When a shop robot backs into its dock, two sprung contacts press on two metal faces at its rear. Design that contact piece.

Datum: the outer face of a round pad on the plastic rear cover.

- Pad: 4.5 mm thick, 26 mm across, with a 6.2 mm hole.
- Dock's contact: touches on the hole's axis, up to 8 mm off in any direction. The neighbouring contact is 80 mm away.
- Current: up to 10 A, from an M6 ring terminal 2 mm thick behind the pad.
- The joint to the terminal must stay tight though the plastic creeps.
- It may stand out by 4 mm at most, and reach 18 mm behind the pad's face.
- Thousands of dockings; damp air and floor cleaner.
- Two per robot, 4,000 a year.

An 8 mm error each way asks for a face at least 16 mm across plus the contact's own tip, so the head is 22 mm across. It still lies within the 26 mm pad. It is 2.5 mm thick, with a chamfered outer rim.

Behind it runs a 6 mm shank, 15 mm long. The first 2 mm are plain and centre the stud in the hole. A 4.6 mm groove follows, where the threading tool runs out, and then 11 mm of M6. The thread starts 4 mm behind the head, so a thin nut can clamp the 4.5 mm pad. The terminal goes between that nut and a second one, metal on metal, and creep of the plastic can't loosen it. The stack takes 4.5 + 3 + 2 + 5.2 = 14.7 mm.

The piece is turned from brass bar, which cuts fast and conducts well. The groove's 16.6 mm² carries 10 A at 0.6 A/mm². Nickel plating of 5 µm keeps the face bright in damp air.

The model, in FreeCAD:

```python
"""Charging stud. z = 0 is the head's outer face, and z runs into the robot; the pad's outer face lies at z = 2.5."""

import FreeCAD as App
import Part
from FreeCAD import Vector


def turned(points):
    """A half section (r, z), revolved about z."""
    corners = [Vector(r, 0, z) for r, z in points]
    profile = Part.Face(Part.makePolygon(corners + corners[:1]))
    return profile.revolve(Vector(0, 0, 0), Vector(0, 0, 1), 360)


CHARGING_STUD = [(22, 2.5), (6, 2), (4.6, 2), (6, 11)]


def stepped(steps, edge=0.4):
    """The half section of a stepped shaft, its ends chamfered."""
    points, z = [], 0
    for d, length in steps:
        points += [(d / 2, z), (d / 2, z + length)]
        z += length
    r0, r1 = points[0][0], points[-1][0]
    return [(0, 0), (r0 - edge, 0), (r0, edge), *points[1:-1], (r1, z - edge), (r1 - edge, z), (0, z)]


result = turned(stepped(CHARGING_STUD))
Part.show(result)
```
